- The visible right side of a countertop hot water dispenser. It must match a brushed-steel kettle. 50,000 a year.
- Datum: x from the centreline, y from the front tip, z from the top of the base.
- Body outline to follow: flat side at x 75 from y 24 to 76, then a 24 mm radius round the front cheek. The plastic behind lies 0.6 or more inside this line.
- Front edge: hides in a groove in the front panel, 2.2 wide from x 57 to 59.2, with its floor at y 5.
- Rear edge: held by an upright rib, x 65.1 to 67.1, y 72 to 75.2.
- Height: between the base at z 0 and the top cover at z 311. It is slid in from above before the cover goes on.
- Any metal that can be touched and could become live must be earthed. The earth lead has a receptacle for a 4.8 × 0.5 tab. It reaches the skin through a slot in the wall (y 69.5 to 72, x 63.1 to 65.1), at z 300.5. The slot is open upward from z 297.8, so that a tab can come in from above.
- Splashes and wiping; no structural load.

Real steel gives the match, and as the body behind carries the load, 0.5 mm is enough. I use brushed 304 strip, stamped and bent. The blank is about 97 mm wide without its earth tab, and the finished skin is 310.6 high, 0.4 less than its room.

The edges do the fixing. In front, a 3.5 mm lip turns in by 100° and drops into the panel's groove. At the back the sheet folds round the rib and ends in a 3.7 mm hook, with 0.3 mm of play. No screw shows, and both cut edges are hidden.

The small bends have an inside radius of 0.5, one thickness.

The earth tab is part of the sheet: the hook runs on forward as a strip 4.8 wide, through the wall's slot to y 57. At 0.5 thick it already fits a standard quick-connect receptacle, so earthing needs no extra piece or joint in the skin. On a plain tab the receptacle's dimple would have nothing to snap into, and only friction would hold the earth lead. So the tab has a 1.4 mm hole 3.2 mm from its end, and 1 mm chamfers on the end's corners lead the receptacle on.

The model, in CadQuery:

```python
"""Right skin. Here z = 0 is the table; the top of the base, the brief's z = 0, is at BASE_Z = 5.5."""

import cadquery as cq
from math import cos, radians, sin, tan

WIDTH = 150
HEIGHT = 322
CHEEK_R = 24
SEAM_Y = 76
WALL = 2.5
CAP_H = 5.5
RIM_Z = HEIGHT - CAP_H
SKIN_T, SKIN_ARC, SKIN_LAND, SKIN_LIP, SKIN_LIP_BEND = 0.5, 67, 2, 3.5, 100
UNDER_Z = 3
BASE_Z = UNDER_Z + WALL
SKIN_H = RIM_Z - BASE_Z - 0.4
HOOK_X, HOOK_LEG = 64.3, 3.7  # the skin's rear edge hooks round a rib
EARTH_Z, EARTH_Y, EARTH_W = 306, 57, 4.8  # 4.8 x 0.5 quick-connect tab
EARTH_HOLE, EARTH_HOLE_IN, EARTH_CHAMFER = 1.4, 3.2, 1  # hole for the receptacle's dimple, its distance from the tab's end, and the lead-in


def skin_line():
    """Corners of the right skin's outer face, from its front lip to its rear hook."""
    corner = cq.Vector(WIDTH / 2, CHEEK_R - CHEEK_R * tan(radians(SKIN_ARC / 2)))
    way = cq.Vector(-sin(radians(SKIN_ARC)), -cos(radians(SKIN_ARC)))
    edge = corner + way * (CHEEK_R - corner.y + SKIN_LAND)
    lip_turn = radians(SKIN_ARC + SKIN_LIP_BEND)
    lip = edge + cq.Vector(-sin(lip_turn), -cos(lip_turn)) * SKIN_LIP
    return [
        lip,
        edge,
        corner,
        cq.Vector(WIDTH / 2, SEAM_Y),
        cq.Vector(HOOK_X, SEAM_Y),
        cq.Vector(HOOK_X, SEAM_Y - HOOK_LEG),
    ]


def skin_faces():
    """Ends and bend tangent points of the skin's outer and inner faces."""
    line = skin_line()
    ways = [(b - a).normalized() for a, b in zip(line, line[1:])]
    stops = [(line[0], ways[0])]
    radii = [2 * SKIN_T, CHEEK_R, 2 * SKIN_T, 2 * SKIN_T]
    for corner, before, after, radius in zip(line[1:], ways, ways[1:], radii):
        reach = radius * tan(before.getAngle(after) / 2)
        stops += [(corner - before * reach, before), (corner + after * reach, after)]
    stops.append((line[-1], ways[-1]))
    outer = [point for point, _ in stops]
    inner = [point + cq.Vector(-way.y, way.x) * SKIN_T for point, way in stops]
    return outer, inner


def make_right_skin():
    outer, inner = skin_faces()
    profile = cq.Workplane("XY", origin=(0, 0, BASE_Z)).moveTo(inner[0].x, inner[0].y)
    for face in (outer, inner[::-1]):
        profile = profile.lineTo(face[0].x, face[0].y)
        for start, end in zip(face[1::2], face[2::2]):
            profile = profile.lineTo(start.x, start.y).tangentArcPoint((end.x, end.y), relative=False)
        profile = profile.lineTo(face[-1].x, face[-1].y)
    skin = profile.close().extrude(SKIN_H)

    # earth tab
    tab = cq.Workplane("XY", origin=(HOOK_X, EARTH_Y, EARTH_Z - EARTH_W / 2)).box(
        SKIN_T, SEAM_Y - HOOK_LEG - EARTH_Y, EARTH_W, centered=False
    )
    tab = tab.faces("<Y").edges("|X").chamfer(EARTH_CHAMFER)
    tab = tab.faces(">X").workplane(origin=(HOOK_X, EARTH_Y + EARTH_HOLE_IN, EARTH_Z)).hole(EARTH_HOLE)
    return skin.union(tab)


result = make_right_skin()
```
